- Carries one front motor of a camera quadcopter. It is a crash spare, and one piece must fit left or right.
- Datum: the motor axis, x outward along the arm, in mm.
- Motor: four M3 screws on a 19 circle, at 45° to the arm; its shaft end, 7 across, may project below the mounting face.
- Body: one plate above and one below, held 6 apart by the other arms, grip the root, up to 6.3 outboard of the outer screw. M3 screws at x = -117.5 and -142.3, y = 0.
- The opposite arm starts at the craft's centre plane, which crosses this arm's axis at x = -158.2, leaning 16.5° from square.
- A push-on tip protector hooks behind an edge at x = 15.8, about 2 wide.
- Load: 40 N upward at the motor.
- 600 a year.

At full thrust the arm is a cantilever, 111 mm from motor to plate edge. A solid 12 x 6 mm section has 72 mm³, so the stress is 40 x 111/72 = 62 MPa. At the outer screw hole it would be 40 x 117.5/52.8 = 89 MPa if the plates gave no help. Glass-epoxy bears about 300 MPa and survives knocks, so I rout the arm from 6 mm sheet.

The centre plane crosses the arm at a slant. A root cut to that slant would have to be turned over for the other side. I end it in a blunt point, symmetrical about the arm's axis, which stops 0.1 mm short of the plane and fits both sides, either way up.

The outer end swells to about 21 mm to keep laminate round the motor holes. A 7.5 mm hole clears the shaft end. A window beyond it lightens the tip and gives the protector its edge.

CAD program (build123d, mm):

```python
"""Front arm. Its root ends in a blunt point, so that it serves on both sides."""

from math import cos, dist, radians, sin, tan
from build123d import *

ARM_T = 6
BASE_T = 3
BUTTON_H = 1.65  # the frame stands on the heads of the screws under its base plate
DECK = BUTTON_H + BASE_T  # top face of the base plate, on which the arm lies
M3_HOLE = 3.2
STACK_M3 = 30.5
ARM_W = 12
ROOT_X = 39  # outer root screws
FRONT = dict(root_y=-60.5, root_sweep=-16.5, sweep=-16.5, length=117.5)
ROOT_GAP = 0.2  # left and right roots meet on the centre line
MOTOR_CIRCLE, MOTOR_RELIEF = 19, 7.5  # M3 motor face, 19 mm between opposite holes
MOTOR_PAD = [(-12.4, ARM_W / 2, 6), (-6.4, 11.2, 3.6), (0, 6.5, 5), (6.4, 11.2, 3.4), (10.6, 7.9, 8), (17.6, 4.2, 4), (20.8, 0, 3)]
TIP_WINDOW_END = 15.8
TIP_WINDOW = [(6.3, 0, 1.75), (10.5, 3.4, 1.75), (TIP_WINDOW_END, 2.1, 1.75)]


def outline(corners, plane=Plane.XY):
    with BuildSketch(plane) as sketch:
        with BuildLine():
            Polyline([c[:2] for c in corners], close=True)
        make_face()
        for radius in sorted({c[2] for c in corners if len(c) > 2}):
            spots = [c[:2] for c in corners if c[2:] == (radius,)]
            fillet(sketch.vertices().filter_by(lambda v: any(dist((v.X, v.Y), spot) < 0.001 for spot in spots)), radius)
    return sketch.sketch


def across_x(half):
    """A whole outline from its half at y >= 0."""
    return half + [(x, -y, *rest) for x, y, *rest in reversed(half) if y]


def on_root(arm, along, across=0):
    """A point of the left arm's root, measured from its outer screw."""
    a = radians(arm["root_sweep"])
    return ROOT_X + along * cos(a) - across * sin(a), arm["root_y"] + along * sin(a) + across * cos(a)


def root_at(arm, x, across=0):
    """Where a line along the left arm's root passes x."""
    a = radians(arm["root_sweep"])
    return on_root(arm, (x - ROOT_X + across * sin(a)) / cos(a), across)


def motor_at(arm):
    a = radians(arm["sweep"])
    return ROOT_X + arm["length"] * cos(a), arm["root_y"] + arm["length"] * sin(a)


FRONT_INNER = root_at(FRONT, STACK_M3 / 2)


def arm_place(arm, z=DECK):
    return Pos(*motor_at(arm), z) * Rot(0, 0, arm["sweep"])


def on_arm(arm, x, y, *rest):
    """A point of the frame's left side in the arm's own coordinates."""
    return (*tuple((arm_place(arm, 0).inverse() * Pos(x, y)).position)[:2], *rest)


def arm_from_root(arm, root, holes):
    """An arm from the corners and holes of its root as they lie on the frame's left side."""
    with BuildPart() as part:
        extrude(outline(across_x(MOTOR_PAD) + [on_arm(arm, *corner) for corner in root]), ARM_T, dir=(0, 0, 1))
        extrude(outline(across_x(TIP_WINDOW)), ARM_T, dir=(0, 0, 1), mode=Mode.SUBTRACT)
        Hole(MOTOR_RELIEF / 2)
        with PolarLocations(MOTOR_CIRCLE / 2, 4, 45):
            Hole(M3_HOLE / 2)
        with Locations([on_arm(arm, *at) for at in holes]):
            Hole(M3_HOLE / 2)
    return part.part


w, sweep = ARM_W / 2, radians(FRONT["root_sweep"])
point = (ROOT_GAP / 2 - ROOT_X) / cos(sweep)
heel = point - w * tan(sweep)
root = [(*on_root(FRONT, along, across), 1) for along, across in ((heel, -w), (point, 0), (heel, w))]

result = arm_from_root(FRONT, root, [on_root(FRONT, 0), FRONT_INNER])
```
